A walking robot of 1.8 kg stands on smooth desks and sometimes on one foot, while the other kicks a ball. It must not slide. Please design what goes between its hard plastic sole and the desk.

The sole's underside is flat, about 62 mm wide and 111 mm long, with corners of some 11 mm. With y = 0 under the ankle and x = 0 on the sole's middle, it runs from y = -71.5 at the toe to 39.5 at the heel. Its outer 2 mm are rounded upward, and a toe bumper begins at y = -69.5.

Eight screws are sunk in it: four at x = ±20.5, y = ±13, and four at x = ±18, y = -50 and 31. Their heads are up to 4.5 mm across. The repair bench must reach them without peeling anything off.

At most 1.5 mm of height is free. Left and right soles are alike; 20,000 pieces a year.

Grip on a smooth desk calls for rubber, and a flat piece with round holes is quickest to cut from sheet with a steel-rule die. It is stuck to the sole.

The pad should be large, because its edge is where the robot tips when it stands on one foot. But an edge on the sole's rounded rim would peel. So it measures 57 × 105 mm, from y = -68 to 37. That keeps it 2.5 mm inside the sole at the sides and heel, and clear of the bumper at the toe. The corners have an 8 mm radius, since sharp ones lift first.

One millimetre is enough, as the load is small: 18 N on some 5,800 mm² is 3 kPa. A thicker, softer pad would let the robot rock.

Eight 5 mm holes leave the 4.5 mm heads free, so the screws come out with the pad in place. The outline and holes are symmetric from side to side, and one die serves both feet.

The model, in CadQuery:

```python
"""Sole pad."""

import cadquery as cq

FOOT_X = -9.5
FOOT_HALF = 34
TOE = -74
HEEL = 42
PAD = 1
SOLE_SCREWS = [(FOOT_X + x, y) for x in (-20.5, 20.5) for y in (-13, 13)]
FOOT_SCREWS = [(FOOT_X + x, y) for x in (-18, 18) for y in (-50, 31)]

SOLE_PAD_HOLES = [(x - FOOT_X, y) for x, y in SOLE_SCREWS + FOOT_SCREWS]  # the screws come out with the pad left on

holes = cq.Workplane("XY").pushPoints(SOLE_PAD_HOLES).circle(5 / 2).extrude(PAD)

pad = (
    cq.Workplane("XY")
    .center(0, (TOE + HEEL) / 2 + 0.5)
    .rect(2 * FOOT_HALF - 11, HEEL - TOE - 11)
    .extrude(PAD)
    .edges("|Z")
    .fillet(8)
    .cut(holes)
)

result = pad
```
